Under a carriage that runs at 350 mm/s inside a beam, two flat cables, up to 16 mm wide, end their rolling loop. Something must hold that end and keep the loop out of the rollers.

Measure from the middle of the carriage's underside; x is the direction of travel, and the loop lies toward +x. A stick-on cable clip, 17.5 mm across and 10 long, needs a flat face 15.5 mm below the carriage. Two M3 countersunk screws come down through the carriage at x ±11.5 and stand out 6 mm.

Four rollers, 24 mm in diameter, turn at x ±29, y ±17, between 2.5 and 13.5 mm below the carriage. Their screw heads, 9.5 mm across, hang down to 16.3. The cables pull with a few newtons only. Indoors, 500 a year.

The space between the rollers sets the body. The post is 32 mm long, and its corners stay 3 mm clear of them. Across, 18 mm just carries the 17.5 mm clip.

From its lower end a roof, 1.5 mm thick, runs out to 42 mm from the middle, past the rollers on the loop's side. It passes 0.5 mm under their faces and between their screw heads, with about 3 mm to each. The upper run of the cables can rise against this roof but not into a turning roller.

I mill post and roof from one block of aluminium 6061. A separate sheet roof would need screws where there is no height for their heads. The M3 threads are 7.5 mm deep for 6 mm of screw. Tumbling rounds the edges that the cables may touch.

The part in build123d (millimetres):

```python
"""Cable post."""

from functools import cache
from build123d import *

post_size = (32, 18, 15.5)
post_screw_x = 11.5
post_roof = (42, 1.5)
PITCH = {2.5: 0.45, 3: 0.5, 4: 0.7, 5: 0.8, 8: 1.25}
DOWN = (0, 0, -1)
ON, SIDES = (Align.CENTER, Align.CENTER, Align.MIN), (-1, 1)
CUT = Mode.SUBTRACT


def seat(point, out, along=None):
    """A place at point whose z points along out."""
    return Plane(origin=point, z_dir=out, x_dir=along).location


def block(xs, ys, zs, mode=Mode.ADD):
    with Locations((min(xs), min(ys), min(zs))):
        Box(*(abs(b - a) for a, b in (xs, ys, zs)), align=Align.MIN, mode=mode)


def hole(points, into, d, depth, pointed=False):
    with Locations(*[seat(p, into) for p in points]):
        Cylinder(d / 2, depth, align=ON, mode=CUT)
        if pointed:
            with Locations((0, 0, depth)):
                Cone(d / 2, 0, 0.3 * d, align=ON, mode=CUT)


def tapped(points, into, m, depth, spare=3):
    """A blind thread, with its core hole some pitches deeper."""
    hole(points, into, m - PITCH[m], depth + spare * PITCH[m], pointed=True)
    hole(points, into, m, depth)


@cache
def make_cable_post():
    """Hangs under the carriage and holds the flat cables' moving end; its roof keeps their loop from the rollers. z = 0 is its lower end, and the carriage's underside lies at z = 15.5."""
    with BuildPart() as part:
        Box(*post_size, align=ON)
        block((0, post_roof[0]), (-post_size[1] / 2, post_size[1] / 2), (0, post_roof[1]))
        tapped([(s * post_screw_x, 0, post_size[2]) for s in SIDES], DOWN, 3, 7.5)
    return part.part


result = make_cable_post()
```
